A nitrogen spring carries part of a robot arm's weight. Its moving rod is yours.

The rod slides in a gland with seals for 56 mm, whose iron bore is 56.4, into a barrel of 78 bore. Outside, its end meets a bearing eye with a flat foot 57 wide, a 20 mm socket 25 deep, and a 6 mm cross pin 12 behind the foot's face. From that face, the gland's inner end lies at 310 with the rod fully out. With the rod fully in, the barrel's plug lies at 402.

Charge is 130 bar with the rod out, and a burst disc opens at 280. The barrel's room is 1,100 cm³, 40 of it oil. Over the 127 mm stroke, force may rise by at most 40% in slow travel. If the eye is taken off under pressure, the rod must not fly out. A bellows keeps off most dust. 300 a year.

At 280 bar the 56 mm rod pushes with 69 kN. That force goes through a flat shoulder on to the eye's foot, at about 40 MPa. The 19.96 stud beyond only centres the eye, and the cross pin holds it on.

The rod is 355 long from the shoulder. Its 75 mm collar at the inner end can't pass the gland, and stays 33 clear of it in use; fully in, the end is 47 from the plug.

A solid rod would let the force rise by about half. A 38 mm hole, 300 deep, adds 340 cm³ of gas. Less the oil and the 130 that the rod's inner end fills, 1,270 cm³ shrinks by 313, a rise of 33%. The 9 mm wall sees about 76 MPa of hoop stress at 280 bar.

The outer end tapers from 56 to 52 over 6 mm, to lead the seals on. The rod is turned from 42CrMo4, induction-hardened, ground and hard-chromed for the seals.

The part in OpenSCAD (millimetres):

```openscad
// Balancer ram.

$fn = 192;

PLAY = 0.04;  // taken off a spigot
// the ram's force passes the shoulder of a plain stud; a cross pin holds the eye on, and clocks it
EYE_STUD = 20;
STUD_L = 24;
CROSS_PIN_Z = 12;
SPRING_PIN_D = 6;
ROD_D = 56;
ROD_L = 355;
ROD_COLLAR = [75, 12];    // diameter, height
ROD_HOLLOW = [38, 300];   // diameter, depth

STUD_CHAMFER = 1.5;
COLLAR_CHAMFER = 1;
eps = 1;

// The stud for a balancer eye, from its tip to the shoulder at z.
function stud(z) =
    let (r = (EYE_STUD - PLAY) / 2)
    [
        [0, z - STUD_L],
        [r - STUD_CHAMFER, z - STUD_L],
        [r, z - STUD_L + STUD_CHAMFER],
        [r, z]
    ];

// hole of the cross pin
module cross_hole(shoulder) {
    translate([0, 0, shoulder - CROSS_PIN_Z])
        rotate([90, 0, 0])
            cylinder(d = SPRING_PIN_D, h = EYE_STUD + 2 * eps, center = true);
}

RAM_PROFILE = concat(stud(0), [
    [ROD_D / 2 - 2, 0],
    [ROD_D / 2, 6],
    [ROD_D / 2, ROD_L - ROD_COLLAR[1]],
    [ROD_COLLAR[0] / 2, ROD_L - ROD_COLLAR[1]],
    [ROD_COLLAR[0] / 2, ROD_L - COLLAR_CHAMFER],
    [ROD_COLLAR[0] / 2 - COLLAR_CHAMFER, ROD_L],
    [ROD_HOLLOW[0] / 2, ROD_L],
    [ROD_HOLLOW[0] / 2, ROD_L - ROD_HOLLOW[1]],
    [0, ROD_L - ROD_HOLLOW[1]]
]);

difference() {
    rotate_extrude()
        polygon(RAM_PROFILE);
    cross_hole(0);
}
```
